- Body of a 22 kg indoor robot. Datum: ground below the front axle's middle; x left, y back, z up, in mm.
- Axle housings on outer sides, x ±132: y 0 and 210, z 71; 34 mm spigot, four M4 on a 42 mm square.
- Front panel: slopes from y −96, z 50 to y −32, z 38; M3 at y −83, z 66/128.
- Rear wall, y 258: 3 mm rivets at y 246, z 66/128.
- Lid, z 143: M4 at x ±121, y −62/60/128/226.
- Floor, underside z 38, M4: motors ±43/±58, ±22; battery tray ±88, 174/224; converter 0, 170/202; castor ±18, 148/246. M3 board posts: 0/±81, 37/129.
- Left side, z 114: switch 30 x 22 at y 100, 8 mm socket at 135, 12 mm grommet at 160.
- Stop bracket, left: M4 at y 188/228, z 120; 100 N down, 46 mm outboard.
- 40 a year.

Floor and both sides are one channel of 2 mm 5052-H32, laser-cut and bent to an inside radius of 2 mm. Both axle holes of a side lie in one flat face, so the laser sets their 210 mm spacing and no frame has to be jigged. The holes are 34.3 mm for the 34 mm spigots.

The ends stay open for the front panel and rear wall. The sides run 64 mm ahead of the floor, with a lower edge that rises towards the front, just above the panel's slope.

Two tabs on each side turn 19 mm inwards at the top and take the lid's screws. The long one, from y 48 to 236, also stiffens the wall above the stop bracket.

Holes of 5.4 and 4.2 mm take press-in nuts and posts where nobody can hold a nut once the body is shut. Where the neighbour has the thread, the holes are plain clearance. Powder coat protects the outside.

The model, in CadQuery:

```python
"""Tub. Floor and both sides in one channel, with tabs for the top plate; the left side takes the switches."""

import cadquery as cq

SIDES = (1, -1)  # left, right
CLEAR = {2: 2.4, 3: 3.6, 4: 4.8, 5: 5.5, 6: 6.6}  # ISO 273 clearance holes; coarse for M3 and M4, which join bent pieces
CLINCH_HOLE = {3: 4.2, 4: 5.4}
RIVET_HOLE = 3.1
SHEET = 2  # sheet thickness
BEND_R = 2  # inside radius
BEND = SHEET + BEND_R  # what a square bend takes of each leg
TUB_HALF, TUB_BOTTOM, TUB_TOP = 132, 38, 143
TUB_FRONT, TUB_REAR = -96, 258
RAMP_START, NOSE_BOTTOM = -32, 50
WALL_X, FLOOR_Z = TUB_HALF - SHEET, TUB_BOTTOM + SHEET
FLANGE = 19
TUB_TABS = [(-74, -50), (48, 236)]
TAB_X = 121
NOSE_SCREWS, RIVETS = ([(y, z) for z in (66, 128)] for y in (TUB_FRONT + 13, TUB_REAR - 12))
PANEL_Z, MAIN_SWITCH_Y, CHARGE_SOCKET_Y, STOP_LEAD_Y = 114, 100, 135, 160
ROCKER_OPENING, SMALL_GROMMET_HOLE = (30, 22), 12
STOP_BRACKET_Y = (176, 240)
STOP_SCREWS = [(sum(STOP_BRACKET_Y) / 2 + s * 20, 120) for s in SIDES]
TOP_SCREWS = [(s * TAB_X, y) for s in SIDES for y in (-62, 60)]
DECK_POSTS = [(s * TAB_X, y) for s in SIDES for y in (128, 226)]
TRAY_SCREWS = [(s * 88, y) for s in SIDES for y in (174, 224)]
CONVERTER_Y = 186
CONVERTER_SCREWS = [(0, CONVERTER_Y + s * 16) for s in SIDES]
BOARD_EDGE = 4
CONTROLLER_SIZE = (170, 100)
CONTROLLER_Y = 83
CONTROLLER_MOUNTS = [(s * (CONTROLLER_SIZE[0] / 2 - BOARD_EDGE), t * (CONTROLLER_SIZE[1] / 2 - BOARD_EDGE)) for s in (1, 0, -1) for t in SIDES]
AXLE_Z, WHEELBASE = 71, 210
SPIGOT_HOLE = 34.3
HOUSING_SCREWS = [(s * 21, t * 21) for s in SIDES for t in SIDES]
BRACKET_SCREWS = [(x, s * 22) for x in (43, 58) for s in SIDES]
ARM_FRONT = 139
ARM_SCREWS = [(s * 18, y) for y in (ARM_FRONT + 9, TUB_REAR - 12) for s in SIDES]

BRACKET_HOLES = [(s * x, y) for s in SIDES for x, y in BRACKET_SCREWS]

# Channel
length = TUB_REAR - RAMP_START
inside = (
    cq.Workplane("XY", origin=(0, RAMP_START, FLOOR_Z))
    .box(2 * WALL_X, length, TUB_TOP - FLOOR_Z, centered=(True, False, False))
    .edges("|Y and <Z")
    .fillet(BEND_R)
)
tub = (
    cq.Workplane("XY", origin=(0, RAMP_START, TUB_BOTTOM))
    .box(2 * TUB_HALF, length, TUB_TOP - TUB_BOTTOM, centered=(True, False, False))
    .edges("|Y and <Z")
    .fillet(BEND)
    .cut(inside)
)

# Sides of the nose
side = (
    cq.Workplane("YZ", origin=(WALL_X, 0, 0))
    .polyline([(RAMP_START, TUB_BOTTOM + BEND + 1), (RAMP_START, TUB_TOP), (TUB_FRONT, TUB_TOP), (TUB_FRONT, NOSE_BOTTOM)])
    .close()
    .extrude(SHEET)
    .edges("|X")
    .edges("<Y")
    .edges("<Z")
    .fillet(3)
)
tub = tub.union(side).union(side.mirror("YZ"))

# Tabs, with a relief at each end
for front, rear in TUB_TABS:
    relief = cq.Workplane("XY", origin=(0, front - SHEET, TUB_TOP - BEND - 1)).box(
        2 * TUB_HALF, rear - front + 2 * SHEET, BEND + 1, centered=(True, False, False)
    )
    tab = (
        cq.Workplane("XZ", origin=(0, rear, 0))
        .moveTo(TUB_HALF, TUB_TOP - 2 * BEND)
        .lineTo(TUB_HALF, TUB_TOP - BEND)
        .tangentArcPoint((-BEND, BEND))
        .lineTo(TUB_HALF - FLANGE, TUB_TOP)
        .lineTo(TUB_HALF - FLANGE, TUB_TOP - SHEET)
        .lineTo(TUB_HALF - BEND, TUB_TOP - SHEET)
        .tangentArcPoint((BEND_R, -BEND_R))
        .lineTo(WALL_X, TUB_TOP - 2 * BEND)
        .close()
        .extrude(rear - front)
    )
    tub = tub.cut(relief).union(tab).union(tab.mirror("YZ"))

# Holes through both sides, then those in the left side only
wall = cq.Workplane("YZ", origin=(TUB_HALF, 0, 0))
tub = (
    tub.copyWorkplane(wall)
    .pushPoints([(y, AXLE_Z) for y in (0, WHEELBASE)])
    .hole(SPIGOT_HOLE, 2 * TUB_HALF)
    .pushPoints([(y + a, AXLE_Z + b) for y in (0, WHEELBASE) for a, b in HOUSING_SCREWS])
    .hole(CLEAR[4], 2 * TUB_HALF)
    .pushPoints(RIVETS)
    .hole(RIVET_HOLE, 2 * TUB_HALF)
    .pushPoints(NOSE_SCREWS)
    .hole(CLEAR[3], 2 * TUB_HALF)
    .pushPoints(STOP_SCREWS)
    .hole(CLINCH_HOLE[4], SHEET)
    .pushPoints([(STOP_LEAD_Y, PANEL_Z)])
    .hole(SMALL_GROMMET_HOLE, SHEET)
    .pushPoints([(CHARGE_SOCKET_Y, PANEL_Z)])
    .hole(8.2, SHEET)
    .pushPoints([(MAIN_SWITCH_Y, PANEL_Z)])
    .rect(*ROCKER_OPENING)
    .cutBlind(-SHEET)
)

# Holes in the tabs
top = cq.Workplane("XY", origin=(0, 0, TUB_TOP))
tub = tub.copyWorkplane(top).pushPoints(TOP_SCREWS + DECK_POSTS).hole(CLINCH_HOLE[4], SHEET)

# Holes in the floor
floor = cq.Workplane("XY", origin=(0, 0, FLOOR_Z))
tub = (
    tub.copyWorkplane(floor)
    .pushPoints(BRACKET_HOLES + TRAY_SCREWS + CONVERTER_SCREWS + ARM_SCREWS[2:])
    .hole(CLEAR[4], SHEET)
    .pushPoints(ARM_SCREWS[:2])
    .hole(CLINCH_HOLE[4], SHEET)
    .pushPoints([(x, CONTROLLER_Y + y) for x, y in CONTROLLER_MOUNTS])
    .hole(CLINCH_HOLE[3], SHEET)
)

result = tub
```
